- It is glued onto the flat deck of an ice cream kiosk, frames the drip tray and keeps it from sliding sideways or forward.
- Datum: the middle of the freezer's front face, at deck level; x to the right, y toward the customer.
- Freezer: 396 wide, with a bead of sealant that reaches 4 mm out round its foot.
- Tray: 416 x 122, its rear edge at y 5, corners R14. To empty it, staff lift it 4 mm and draw it forward over this piece.
- Free deck: x -240 to +240, y up to 200.
- Wet with mix and cleaner every day, and seen through the window.
- 120 a year.

Since the tray is lifted only 4 mm, whatever frames it has to be lower. A flat piece of 2 mm sheet leaves 2 mm to pass. It is stainless 304, laser-cut and left bare, because a coating would be scratched by the tray. Glue under the whole piece holds it against the tray's push and keeps mix from creeping under it.

The shape is a U, open toward the freezer, where the freezer's foot stops the tray. The opening is 424 wide, which gives the tray 4 mm at each side, and its front edge stands 3 mm ahead of the tray. The legs are 16 wide and end level with the freezer's front, 10 mm outside the bead of sealant. The front band is 54 wide. Outside, the piece measures 456 x 184. The front corners are rounded to 2 mm, so they don't catch a cloth. The laser leaves the cut edges sharp enough to cut a hand that wipes the deck, so all of them, above, below and at the corners of the legs' ends, are broken by 0.3 mm before the piece is glued down. Glue that is pressed out from under the piece fills the lower break and is wiped flush, so no mix lodges there.

CAD program (FreeCAD, mm):

```python
"""Deck trim. The origin is the middle of its front edge, at deck level, 184 ahead of the freezer's front face; +y points to the freezer."""

import FreeCAD as App
import Part
from FreeCAD import Vector

DECK_T = 2
EDGE_BREAK = 0.3  # brushed onto all cut edges
TRIM = dict(w=456, y=428, side=16, front=54)
FREEZER = dict(y=612)

out, inner, back = TRIM["w"] / 2, TRIM["w"] / 2 - TRIM["side"], FREEZER["y"] - TRIM["y"]

plate = Part.makeBox(2 * out, back, DECK_T, Vector(-out, 0, 0))
opening = Part.makeBox(2 * inner, back, DECK_T + 2, Vector(-inner, TRIM["front"], -1))
part = plate.cut(opening)

# the upright corners at the front and inside the legs
corners = [e for e in part.Edges
           if abs(e.CenterOfMass.z - DECK_T / 2) < 0.01 and e.CenterOfMass.y < TRIM["front"] + 0.01]
part = part.makeFillet(2, corners)

# the lower and upper ones, and the upright corners at the legs' ends
cut = [e for e in part.Edges
       if abs(e.CenterOfMass.z - DECK_T / 2) > 0.01 or e.CenterOfMass.y > back - 0.01]
part = part.makeChamfer(EDGE_BREAK, cut)

result = part
Part.show(result)
```
